Four uprights hold a robot's neck above its base, at the corners of a 90 x 100 mm rectangle. They need to be identical; 1,200 a year.

- Lower end: stands on a 4 mm deck with a 5.5 mm hole, screwed from below.
- Upper end, 356 mm higher: carries a 6 mm plate with a countersunk M5 hole, screwed from above.
- Boards, a computer tray and a rear panel fix to the sides with M4 screws, at heights that may change between batches.
- A cover's hooks catch on the front pair, so the outside is 20 x 20 mm.
- Load: a 33 N push 756 mm above the lower end, along the 90 mm side, plus about 70 N of head and neck on all four.
- Dry, indoors.

Fixings that may move up and down call for a slot, not drilled holes. Standard 20 x 20 aluminium profile has one in each side, for M4 slot nuts, and needs no tooling.

The push gives 33 x 0.756 = 25 N m at the foot. Shared by two pairs 90 mm apart, that is 139 N a post, and the weight adds 18 N. The section has about 163 mm² of metal, so the direct stress is near 1 MPa, and bending adds only a few more; size follows the slot and the hooks, not strength.

Work on each post is two cuts and two threads. The profile's centre bore is 4.2 mm, already the tap drill for M5, so both ends are simply tapped 14 mm deep. Screws 16 mm long then hold by 12 mm below and 10 mm above. The cut length of 356 mm sets the neck's height, so all four are sawn to one stop.

CAD program (CadQuery, mm):

```python
"""Post."""

import cadquery as cq

CORE = {3: 2.5, 4: 3.3, 5: 4.2, 6: 5, 8: 6.8, 10: 8.5}  # tap drills
PLATE_Z = 103
PLATE_T = 8
LOWER_STANDOFF = 70
UPPER_STANDOFF = 45
DECK_T = 4
DECK_Z = PLATE_Z + PLATE_T + LOWER_STANDOFF
UPPER_DECK_Z = DECK_Z + DECK_T + UPPER_STANDOFF
NECK_Z = 590
POST = 20
POST_L = NECK_Z - UPPER_DECK_Z - DECK_T

POST_THREAD = 14


def make_post():
    post = cq.Workplane("XY").rect(POST, POST).extrude(POST_L).edges("|Z").fillet(1.5)
    slot = (
        cq.Workplane("XY", origin=(POST / 2, 0, 0))
        .polyline([(1, -3.1), (1, 3.1), (-1.8, 3.1), (-1.8, 5.5), (-3.9, 5.5), (-6.5, 2.6), (-6.5, -2.6), (-3.9, -5.5), (-1.8, -5.5), (-1.8, -3.1)])
        .close()
        .extrude(POST_L)
    )
    for angle in (0, 90, 180, 270):
        post = post.cut(slot.rotate((0, 0, 0), (0, 0, 1), angle))
    post = post.cut(cq.Workplane("XY").circle(CORE[5] / 2).extrude(POST_L))
    for z in (0, POST_L - POST_THREAD):
        post = post.cut(cq.Workplane("XY", origin=(0, 0, z)).circle(5 / 2).extrude(POST_THREAD))
    return post


result = make_post()
```
